With its legs drawn out, a fishing seat box stands on four of these, two under the front beam and two under the rear one. They keep painted metal off stone and concrete.

Requirements:
- Fits under a 55 mm wide aluminium beam with 3 mm corner radii and a 2 mm wall. One 4.3 mm hole in the middle of the underside marks each place; only the underside can be reached.
- A cross tube midway between the two beams, which are 720 mm apart, hangs 15 mm below their underside and must stay clear of flat ground. The front beam's rails slide in the rest of the frame, with 1.5 mm of play in height over a 102 mm overlap.
- Someone may sit on the box while it stands like this. On uneven ground one pad can then take 1,000 N.
- Nothing metal may touch the ground.
- Wet, grit and sun; 12,000 a year.

The pad has to be deeper than 15 mm. A depth of 17 mm would leave the cross tube 2 mm clear, and that is not enough: the rails' play lets the frame kink by 1.5 / 102 = 0.0147, which drops the tube by about 0.0147 x 360 / 2 = 2.6 mm, onto the ground. So the pad is 20 mm deep: the tube then starts 5 mm clear and keeps about 2 mm when the frame kinks. It is moulded in black PP, which stands wet and knocks, as a shell with 2.5 mm walls, 2 mm in the slopes, that is open towards the beam.

At 48 x 52 mm it stays within the beam's width. Below the first 7 mm its sides slope in at 35 degrees, so it rides over stones instead of catching on them.

One blind rivet holds it from below. The rivet sits at the top of a 21 mm well, wide enough for the riveter's nose, and clamps a 2.5 mm seat to the beam. Its head stays more than 15 mm above the ground. The well's wall is also a column from sole to beam. Even if it took the whole 1,000 N on its 180 mm² or so, it would see about 5.5 MPa.

CAD program (OpenSCAD, mm):

```openscad
// Beam pad.

$fn = 96;

DRAFT = 1;
WALL = 2.5;
RIVET_HOLE = 4.3;
RIVET_NOSE = 21;
PAD_W = 48;
PAD_D = 52;
PAD_H = 20; // keeps the cross tube off the ground when the frame kinks
PAD_RIM = 7; // the upright part of the sides
SLOPE = 35;
eps = 0.01;

function lean(length, angle) = length * tan(angle);

// Corners of a centred rectangle at height z, set in by inset on each side.
function corners(inset, z) =
    let (x = PAD_W / 2 - inset, y = PAD_D / 2 - inset)
    [[-x, -y, z], [x, -y, z], [x, y, z], [-x, y, z]];

// The pad's solid outline, set in by the wall at the sides and the bottom.
// The rim runs on above the top by over.
module bowl(wall, over = 0) {
    rim_inset = wall + lean(PAD_RIM, DRAFT);
    floor_inset = rim_inset + lean(PAD_H - PAD_RIM - wall, SLOPE);

    polyhedron(
        points = concat(
            corners(wall - lean(over, DRAFT), over),
            corners(rim_inset, -PAD_RIM),
            corners(floor_inset, wall - PAD_H)
        ),
        faces = concat(
            [[3, 2, 1, 0], [8, 9, 10, 11]],
            [for (k = [0, 4], i = [0 : 3])
                let (j = (i + 1) % 4)
                [k + i, k + j, k + 4 + j, k + 4 + i]]
        )
    );
}

module boss() {
    r = RIVET_NOSE / 2 + WALL;
    translate([0, 0, 1 - PAD_H])
        cylinder(h = PAD_H - 1, r1 = r, r2 = r - lean(PAD_H - 1, DRAFT));
}

module nose() {
    r = RIVET_NOSE / 2;
    translate([0, 0, -PAD_H - eps])
        cylinder(
            h = PAD_H - WALL + eps,
            r1 = r + lean(eps, DRAFT),
            r2 = r - lean(PAD_H - WALL, DRAFT)
        );
}

module hole() {
    translate([0, 0, -WALL - eps])
        cylinder(h = WALL + 2 * eps, d = RIVET_HOLE);
}

module pad() {
    difference() {
        union() {
            difference() {
                bowl(0);
                bowl(WALL, over = eps);
            }
            boss();
        }
        nose();
        hole();
    }
}

pad();
```
